Eight of these ports on each machine, 96 a year, join shutter drives or blanks to the half-ball bottom of an ultra-high-vacuum chamber. The ball has an outside radius of 240 mm and a 5 mm wall with a 25.6 mm hole for each port; from its centre, the port's sealing face lies 290 mm out and follows ISO 3669 CF25, with a copper gasket and four M6 × 20 bolts that come in from outside through a 12 mm flange, between crowded source ports. An 8 mm shaft turns along the port's axis, the drive weighs about 1 kg with its centre within 70 mm outside the face, and the joint must hold 5e-11 mbar after baking at 200 °C and be easy to test with helium.

Flange and tube are turned in one piece from 304L, which saves a weld, and a possible leak, at each of 96 ports a year.

The flange is 54 mm across and 12 mm thick, with the CF25 knife edge. Its four holes are tapped M6, so nobody has to hold nuts behind it between the source ports. The bolts enter 20 - 12 = 8 mm, and don't come out at the back. A groove 2.5 mm wide and 0.4 mm deep across the face leads helium to the gasket.

The tube is 25.4 mm outside with a 1.5 mm wall, leaving 7.2 mm round the shaft. The drive's weight acts 50 + 70 = 120 mm from the ball: 10 N × 120 mm / 636 mm³ = 1.9 MPa.

The stub is 58 mm long in all. It therefore ends 232 mm from the ball's centre, 3 mm inside the wall, where it can be welded from the vacuum side.

CAD program (build123d, mm):

```python
"""Port stub CF25. Its sealing face lies on z = 0, and its tube points along +z, toward the ball's centre."""

from collections import namedtuple
from math import cos, radians, sin, tan
from build123d import *

Conflat = namedtuple("Conflat", "outside thick bolts hole thread circle recess tip gasket_bore tube wall")
CF = {
    16: Conflat(34, 7.5, 6, 4.4, 4, 27, 21.4, 18.3, 16, 19.05, 1),
    25: Conflat(54, 12, 4, 6.7, 6, 41.3, 33, 27.7, 25, 25.4, 1.5),
    40: Conflat(70, 12.7, 6, 6.7, 6, 58.7, 48.3, 41.9, 37, 38.1, 1.5),
    63: Conflat(114, 17.5, 8, 8.4, 8, 92.2, 82.5, 77.2, 63.7, 70, 2),
    100: Conflat(152, 20, 16, 8.4, 8, 130.3, 120.6, 115.3, 101.8, 101.6, 2),
    160: Conflat(203, 22, 20, 8.4, 8, 181, 171.4, 166.1, 152.6, 152.4, 3),
    200: Conflat(254, 24.5, 24, 8.4, 8, 231.8, 222.2, 216.9, 203.4, 203.2, 3),
}
KNIFE_TIP, KNIFE_FLOOR, KNIFE_SLOPE, KNIFE_BACK = 0.65, 1.2, 20, 0.2
KNIFE_ROOT = 0.5  # the radius at the foot of the recess's wall
EDGE = 0.5
LEAK_GROOVE = (2.5, 0.4)
SOCKET = 6
STUBS = {25: 52, 40: 52, 63: 60, 100: 36, 160: 49}  # the tubes of the short ports, which are one piece with their flanges
CUT = Mode.SUBTRACT


def discs(d, z0, z1, at=((0, 0),), plane=Plane.XY, bore=0, mode=Mode.ADD):
    """Round bosses or tubes at those points of the plane, from z0 to z1 along its normal."""
    with BuildSketch(plane.offset(z0)) as sketch:
        with Locations(*at):
            Circle(d / 2)
            if bore:
                Circle(bore / 2, mode=CUT)
    extrude(sketch.sketch, z1 - z0, dir=plane.z_dir, mode=mode)


def holes(d, z0, z1, at=((0, 0),), plane=Plane.XY):
    discs(d, z0, z1, at, plane, mode=CUT)


def pads(w, h, z0, z1, r=0, at=((0, 0),), plane=Plane.XY, mode=Mode.ADD):
    """Rectangular pads or pockets with corners of radius r."""
    with BuildSketch(plane.offset(z0)) as sketch:
        with Locations(*at):
            RectangleRounded(w, h, r) if r else Rectangle(w, h)
    extrude(sketch.sketch, z1 - z0, dir=plane.z_dir, mode=mode)


def turned(profile, plane=Plane.XY, mode=Mode.ADD):
    """A closed profile of (diameter, z) revolved about the plane's normal; a third number rounds that corner."""
    with BuildSketch(Plane(plane.origin, plane.x_dir, -plane.y_dir)) as sketch:
        Polygon(*[(d / 2, z) for d, z, *_ in profile], align=None)
        for d, z, r in (corner for corner in profile if len(corner) == 3):
            fillet(sketch.vertices().sort_by_distance((d / 2, z, 0))[0], r)
    revolve(sketch.sketch, Axis(plane.origin, plane.z_dir), mode=mode)


def chamfered_disc(d, z0, z1, plane=Plane.XY, bore=0, edge=EDGE):
    turned([(bore, z0), (d - 2 * edge, z0), (d, z0 + edge), (d, z1 - edge), (d - 2 * edge, z1), (bore, z1)], plane)


def circle_of(d, count, start=None):
    """Points on a pitch circle, which straddle the x axis unless a start angle is given."""
    angles = [radians((180 / count if start is None else start) + 360 * k / count) for k in range(count)]
    return [(d / 2 * cos(a), d / 2 * sin(a)) for a in angles]


def knife_outline(size):
    """The recess of a CF face as (diameter, depth), from its floor over the knife's tip to its wall."""
    cf = CF[size]
    return [(cf.tip - 2 * KNIFE_BACK, KNIFE_FLOOR), (cf.tip, KNIFE_TIP), (cf.recess, KNIFE_TIP + (cf.recess - cf.tip) / 2 * tan(radians(KNIFE_SLOPE)), KNIFE_ROOT)]


def cf_face(size, plane=Plane.XY, tapped=0):
    """Knife edge and bolt holes, cut into metal that lies on the plane's +z side; tapped is the depth of the threads."""
    cf = CF[size]
    turned([(0, 0), (0, KNIFE_FLOOR), *knife_outline(size), (cf.recess, 0)], plane, CUT)
    holes(cf.thread if tapped else cf.hole, 0, tapped or cf.thick, circle_of(cf.circle, cf.bolts), plane)


def cf_flange(size, plane=Plane.XY, tapped=0):
    chamfered_disc(CF[size].outside, 0, CF[size].thick, plane)
    cf_face(size, plane, tapped)


def leak_groove(size):
    """Leads helium to the gasket in a leak test"""
    pads(CF[size].outside + 2, LEAK_GROOVE[0], 0, LEAK_GROOVE[1], mode=CUT)


size = 25

cf = CF[size]
with BuildPart() as part:
    cf_flange(size, tapped=cf.thick)
    leak_groove(size)
    discs(cf.tube, cf.thick, SOCKET + STUBS[size])
    holes(cf.tube - 2 * cf.wall, 0, SOCKET + STUBS[size])

result = part.part
```
